Water must not get in under a motor's power receptacle, which is to hold IP67. We need the seal that goes beneath it, 20,000 a year.

From the receptacle's centre: its flange is 40.5 mm square, with four M3 screws at ±15.875 both ways, and a round tail of 30 mm diameter hangs down through the joint. The box below has a machined aluminium face of about 42 by 41 mm. Its opening is 34 mm square, except that posts for the screws fill the corners, from 12.4 mm off the centre outward both ways. The screws end in blind holes. The joint sees about 80 °C and some coolant and oil, and it is opened only for repair.

Both faces are flat and the screws sit close to the edge, so a flat gasket does the job without a groove in either part. Nitrile rubber suits oil and 80 °C.

It has the flange's outline, 40.5 mm square with 2 mm corners, so it can be lined up by eye. Along each side the sealing land is 20.25 - 17 = 3.25 mm wide, between the box's opening and the flange's edge. The centre hole is 30.5 mm, a quarter of a millimetre clear of the tail all round. The four screw holes are 3.2 mm; their threads are blind, so a leak along a screw can't run down into the box. To keep it from creeping sideways there is a land of 15.875 - 1.6 - 12.4 = 1.9 mm between hole and opening, the narrowest on the gasket, but right beside the screw that squeezes it.

The sheet is 1 mm thick and is meant to be squeezed to 0.8, which takes up small errors in the faces. A steel-rule die cuts outline and holes in one stroke.

CAD program (OpenSCAD, mm):

```openscad
// Power gasket.

$fn = 96;

POWER_FLANGE = 40.5;
POWER_HOLES = 31.75;
POWER_TAIL = 30;
GASKET = 1;

size = POWER_FLANGE;
corner = 2;
opening = POWER_TAIL + 0.5;
eps = 0.01;

module around(point, count = 4) {
    for (k = [0 : count - 1])
        rotate([0, 0, 360 * k / count])
            translate(point)
                children();
}

module power_screws() {
    around([POWER_HOLES / 2, POWER_HOLES / 2, 0])
        children();
}

difference() {
    linear_extrude(height = GASKET)
        offset(r = corner)
            square(size - 2 * corner, center = true);

    translate([0, 0, -eps])
        cylinder(d = opening, h = GASKET + 2 * eps, $fn = 192);

    power_screws()
        translate([0, 0, -eps])
            cylinder(r = 1.6, h = GASKET + 2 * eps);
}
```
